This compound gear sits above the motor of a small servo, over the fixed bridge that holds its pin. z = 0 is the lower face of its input teeth.

- Bridge: 5.0 mm across, top at z = 2.9. From it a 1.2 mm steel pin rises to z = 9.5.
- Input, 38:9 reduction: 9-tooth pinion, module 0.3, 20°, shift +0.45, tip 3.52 mm, 7.0 mm away, over z = 0 to 1.3.
- Output, 3:1 reduction: 30-tooth wheel, module 0.35, shift −0.1, tip 10.95 mm, 7.0 mm away on the same side, z = 5.6 to 8.5.
- Under that wheel turns its own 6.2 mm pinion, z = 1.6 to 5.6.
- Cover boss above at z = 8.6; another wheel below at z = −0.3.
- 54 mN·m at stall, a third steadily; about 1,000 rpm unloaded. Greased.
- 50,000 pieces a year.

The bridge occupies the middle of the gear, so the body becomes a bell: a 5.5 mm hollow clears the bridge by 0.25 mm all round. Outside, the neighbour's pinion comes within 3.9 mm of the axis. The bell is 7.1 mm across, which leaves 0.35 mm there and a 0.8 mm wall.

The input wheel forms the rim, with 38 teeth on 1.3 mm of face. It carries 0.054 / 0.0057 = 9 N. The 10-tooth pinion stands on top, 4.3 mm over its tips, and carries 29 N. I estimate 83 MPa at the notched root of both, so unfilled acetal bears stall only briefly.

The gear hangs on the pin by the bore above the hollow, 1.23 mm in diameter, and rests on the bridge. The inner corner of the bell and the foot of the hub have 0.3 mm fillets. Three shallow wells in the rim's underside keep the gate marks off the wheel below.

The model, in build123d:

```python
"""Second gear. A bell over the bridge: wheel at its rim, with wells for the gate marks, and pinion on top"""

import math
from collections import namedtuple
from build123d import *

WALL = 1.0
LEAD_IN, BLEND_R = 0.3, 0.3
FINE_CENTRES = 7.0
# With each mesh: its contact ratio as drawn and with all bore play taken up; its force at stall; notched root stress of pinion and wheel
Mesh = namedtuple("Mesh", "centres module pinion wheel pinion_d wheel_d pinion_shift wheel_shift")
MESH_2 = Mesh(FINE_CENTRES, 0.3, 9, 38, 3.52, 11.59, 0.45, -0.61)  # 1.32, 1.21; 9 N; 49, 83 MPa
MESH_3 = Mesh(FINE_CENTRES, 0.35, 10, 30, 4.3, 10.95, 0.1, -0.1)  # 1.32, 1.23; 29 N; 83, 85 MPa
PRESSURE_ANGLE = 20
PINION_ROOT_GAP, WHEEL_ROOT_GAP = 0.25, 0.15  # under the mate's tips, in modules
BACKLASH = 0.03  # in each mesh; with the play of the bores it leaves 1.7 degrees at the output
REST_GAP = 0.05
CLEARANCE = 0.3
GEAR_1_FACE, GEAR_2_FACE, GEAR_3_FACE, PINION_4_FACE = 0.8, 1.3, 2.9, 3.7
GEAR_1_Z = 17.7
GEAR_2_Z = OUTPUT_Z = GEAR_1_Z + GEAR_1_FACE + CLEARANCE
PINION_4_Z = GEAR_2_Z + GEAR_2_FACE + CLEARANCE
OUTPUT_FACE = PINION_4_Z + PINION_4_FACE - OUTPUT_Z
GEAR_3_Z = OUTPUT_Z + OUTPUT_FACE + CLEARANCE
GEAR_TOP_Z = GEAR_3_Z + GEAR_3_FACE
BELL_GATE_R = 4.0
GATE_WELL_D = 1.4
GATE_WELL_DEPTH = 0.2
BELL_D, BELL_BORE, GEAR_2_HUB_D = 7.1, 5.5, 4.4
GEAR_BORE = 1.23
BRIDGE_TOP_Z = 21.7
UP = (Align.CENTER, Align.CENTER, Align.MIN)


def tan(degrees):
    return math.tan(math.radians(degrees))


def polar(radius, radians):
    return radius * math.cos(radians), radius * math.sin(radians)


def lead_in(x, y, z, d, way, size=LEAD_IN):
    """The chamfer at the mouth of a hole that runs from z up (way 1) or down (way -1)."""
    return Solid.make_cone(d / 2 + size, d / 2, size, Plane((x, y, z), z_dir=(0, 0, way)))


def ring_edges(part, d, z):
    """The circular edges of diameter d at the height z."""
    return [e for e in part.edges().filter_by(GeomType.CIRCLE) if abs(2 * e.radius - d) < 0.01 and abs(e.center().Z - z) < 0.01]


def spur(module, teeth, shift, tip_r, root_r, turn):
    """Involute spur gear with a tooth at the angle turn; radial flanks below the base circle, and a full round in each root."""
    pitch_r, step = module * teeth / 2, 2 * math.pi / teeth
    base_r = pitch_r * math.cos(math.radians(PRESSURE_ANGLE))
    thickness = module * (math.pi / 2 + 2 * shift * tan(PRESSURE_ANGLE)) - BACKLASH / 2

    def lean(r):
        return math.acos(min(base_r / r, 1))

    def half(r):
        return thickness / (2 * pitch_r) + math.tan(lean(pitch_r)) - lean(pitch_r) - math.tan(lean(r)) + lean(r)

    # The flank ends at foot_r, where the round that reaches down to root_r touches it
    foot_r = root_r
    for _ in range(30):
        gap = step / 2 - half(foot_r)
        foot_r += root_r - foot_r * (math.cos(lean(foot_r)) - math.sin(gap)) / math.cos(gap + lean(foot_r))
    start_r = base_r if base_r > foot_r + module / 10 else foot_r
    radii = [start_r + (tip_r - start_r) * (k / 5) ** 1.5 for k in range(6)]
    foot = half(foot_r)
    with BuildSketch() as gear:
        with BuildLine():
            for k in range(teeth):
                at = math.radians(turn) + k * step
                for side in (-1, 1):
                    Spline([polar(r, at + side * half(r)) for r in radii])
                    if foot_r < start_r:
                        Line(polar(foot_r, at + side * foot), polar(start_r, at + side * foot))
                ThreePointArc(*[polar(tip_r, at + side * half(tip_r)) for side in (-1, 0, 1)])
                ThreePointArc(polar(foot_r, at + foot), polar(root_r, at + step / 2), polar(foot_r, at + step - foot))
        make_face()
    return gear.sketch


def pinion(mesh, toward):
    """A mesh's pinion, with a tooth toward its wheel."""
    root_r = mesh.centres - mesh.wheel_d / 2 - PINION_ROOT_GAP * mesh.module
    return spur(mesh.module, mesh.pinion, mesh.pinion_shift, mesh.pinion_d / 2, root_r, toward)


def wheel(mesh, toward):
    """A mesh's wheel, with a gap toward its pinion."""
    root_r = mesh.centres - mesh.pinion_d / 2 - WHEEL_ROOT_GAP * mesh.module
    return spur(mesh.module, mesh.wheel, mesh.wheel_shift, mesh.wheel_d / 2, root_r, toward + 180 / mesh.wheel)


height, bell = GEAR_TOP_Z - GEAR_2_Z, BRIDGE_TOP_Z + REST_GAP - GEAR_2_Z
with BuildPart() as gear:
    extrude(wheel(MESH_2, 0), amount=GEAR_2_FACE, dir=(0, 0, 1))
    Cylinder(BELL_D / 2, bell + WALL, align=UP)
    Cylinder(GEAR_2_HUB_D / 2, GEAR_3_Z - CLEARANCE - GEAR_2_Z, align=UP)
    extrude(pinion(MESH_3, 0), amount=height, dir=(0, 0, 1))
    Cylinder(BELL_BORE / 2, bell, align=UP, mode=Mode.SUBTRACT)
    Cylinder(GEAR_BORE / 2, height, align=UP, mode=Mode.SUBTRACT)
    add(lead_in(0, 0, bell, GEAR_BORE, 1), mode=Mode.SUBTRACT)
    with PolarLocations(BELL_GATE_R, 3):
        Cylinder(GATE_WELL_D / 2, GATE_WELL_DEPTH, align=UP, mode=Mode.SUBTRACT)
    fillet(ring_edges(gear, GEAR_2_HUB_D, bell + WALL) + ring_edges(gear, BELL_BORE, bell), BLEND_R)

result = gear.part
```
